- This is the air muscle of a glove's little finger. Pressure lengthens it and curls the finger; vacuum shortens it.
- Datum: the base of its carrier, y toward the fingertip.
- The carrier grips it in 11.1 mm bores at y = 7 to 10, 25 to 32.5, 43.5 to 51, 62 to 69.5, 80.5 to 88, 99 to 106.5 and from 121.5 on. It may move only between them.
- At the base it enters an inlet socket of 11.1 mm bore with its floor at y = 1.2. At the tip it enters a cap socket of 8.6 mm bore, from y = 125 to 130.8.
- Its axis is 15.4 mm from the carrier's bending line. The carrier curls by 180°.
- Air: 80 kPa either way. It must push with at least 9 N at 65 kPa.
- The next finger's actuator is 22 mm away, axis to axis.
- 440,000 cycles; 20,000 a year. The maker can't blow polyurethane.

Curling by 180° lengthens the axis by π x 15.4 = 48 mm. Six folded sections with four folds each share this, at 2 mm a fold.

The crests are 19 mm across, which leaves 3 mm to an equal neighbour. With roots of 11 mm the mean diameter is 14.6 mm, and 65 kPa pushes with 10.9 N.

The tube is blown in one piece from soft PVC, so its only air joints are the two ends. The wall is 0.4 mm in the folds, to bend easily, and 0.5 mm in the necks, which are cemented. Crests and roots are equally round, so neither takes all the strain. The flanks lean by only 1°, which fits the folds into a pitch of 2.75 mm in the short sections and 3.75 mm in the long ones.

A plain closed mould can't give these walls. A short fold has 9.5 mm of wall on its 2.75 mm of length, at a mean diameter of 14.6 mm, so a tube that leaves 0.5 mm in the necks thins to 0.5 x 10.5 x 2.75 / (14.6 x 9.5) = 0.10 mm there, and to 0.13 mm in the long folds. So the mould has a sliding plate at each root, to feed the tube in endwise as it is blown: the plates start 10.6 mm apart for a short fold and 11.2 mm for a long one, and close to the pitch. That leaves 0.5 x 10.5 x 10.6 / (14.6 x 9.5) = 0.40 mm in the folds on average, and takes 315 mm of tube for a part of 130 mm.

The tip end steps down to 8.5 mm for its cap. Fatigue life in PVC still has to be tested.

The part in CadQuery (millimetres):

```python
"""Little bellows. It is built along z, which is the brief's y: z = 0 is the base of the carrier, and x = y = 0 is the tube's axis."""

import math
import cadquery as cq

CREST_D, FOLDS, FOLD_LEAN = 19, 4, 1
NECK_D, NECK_WALL, NECK_TAPER = 11, 0.5, 1.5
BELLOWS_WALL = 0.4  # on average: sliding plates in the mould feed the tube in endwise as it is blown
SECTION_L = {"Short": 11, "Long": 15}
MOUNT_L = 7.5
BASE_L = {"Short": 10, "Long": 16.5}
TIP_L = 13.5
TIP_WALL = 3
NIPPLE_L = 7
NIPPLE_WALL = 1.2
SPIGOT_D = 8.5  # the far end steps down, for a cap as long as the nipple and as wide as a neck
ACTUATORS = {  # base, sections
    "Long": ("Long", ("Long", "Short", "Short", "Short", "Short", "Long", "Long")),
    "Little": ("Short", ("Long", "Short", "Short", "Short", "Short", "Long")),
    "Thumb": ("Short", ("Short", "Long", "Short", "Short", "Long")),
}


def polar(radius, angle, center=(0, 0)):
    return (
        center[0] + radius * math.cos(math.radians(angle)),
        center[1] + radius * math.sin(math.radians(angle)),
    )


def station(kind, section):
    """Where a section's folds begin."""
    base, sections = ACTUATORS[kind]
    return BASE_L[base] + sum(SECTION_L[size] + MOUNT_L for size in sections[:section])


def inlet(kind):
    """Where the nipple begins, which is the part with the inlet socket: at 0 in this finger."""
    return station(kind, 0) - BASE_L["Short"]


def spine_length(kind):
    base, sections = ACTUATORS[kind]
    return station(kind, len(sections)) - MOUNT_L + TIP_L


def bellows_form(kind, fold_wall=0, neck_wall=0):
    """A finger tube's outside, or the room inside these walls. Crests and roots are equally round."""
    base, sections = ACTUATORS[kind]
    neck, spigot = NECK_D / 2 - neck_wall, SPIGOT_D / 2 - neck_wall
    flank_x, flank_y = polar(1, FOLD_LEAN)
    step_down, end = (spine_length(kind) - TIP_WALL - back for back in (NIPPLE_L, NIPPLE_WALL))
    bottom = inlet(kind) + NIPPLE_WALL
    wall = cq.Workplane("XZ").moveTo(0, bottom).lineTo(neck, bottom)
    for section, size in enumerate(sections):
        start = station(kind, section)
        pitch = SECTION_L[size] / FOLDS
        bend = (pitch * flank_x - (CREST_D - NECK_D) * flank_y) / (1 - flank_y) / 4
        crest_r, root_r = bend + BELLOWS_WALL / 2 - fold_wall, bend - BELLOWS_WALL / 2 + fold_wall
        crest_x = CREST_D / 2 - fold_wall - crest_r
        root_x = NECK_D / 2 - fold_wall + root_r
        wall = wall.lineTo(neck, start - NECK_TAPER).lineTo(NECK_D / 2 - fold_wall, start)
        for fold in range(FOLDS):
            low = (root_x, start + fold * pitch)
            crest = (crest_x, start + (fold + 0.5) * pitch)
            high = (root_x, start + (fold + 1) * pitch)
            wall = (
                wall.threePointArc(polar(root_r, 135 + FOLD_LEAN / 2, low), polar(root_r, 90 + FOLD_LEAN, low))
                .lineTo(*polar(crest_r, FOLD_LEAN - 90, crest))
                .threePointArc(polar(crest_r, 0, crest), polar(crest_r, 90 - FOLD_LEAN, crest))
                .lineTo(*polar(root_r, -90 - FOLD_LEAN, high))
                .threePointArc(polar(root_r, -135 - FOLD_LEAN / 2, high), polar(root_r, 180, high))
            )
        wall = wall.lineTo(neck, start + SECTION_L[size] + NECK_TAPER)
    return (
        wall.lineTo(neck, step_down - NECK_TAPER)
        .lineTo(spigot, step_down)
        .lineTo(spigot, end)
        .lineTo(0, end)
        .close()
        .revolve(360, (0, 0, 0), (0, 1, 0))
    )


kind = "Little"

result = bellows_form(kind).cut(bellows_form(kind, BELLOWS_WALL, NECK_WALL))
```
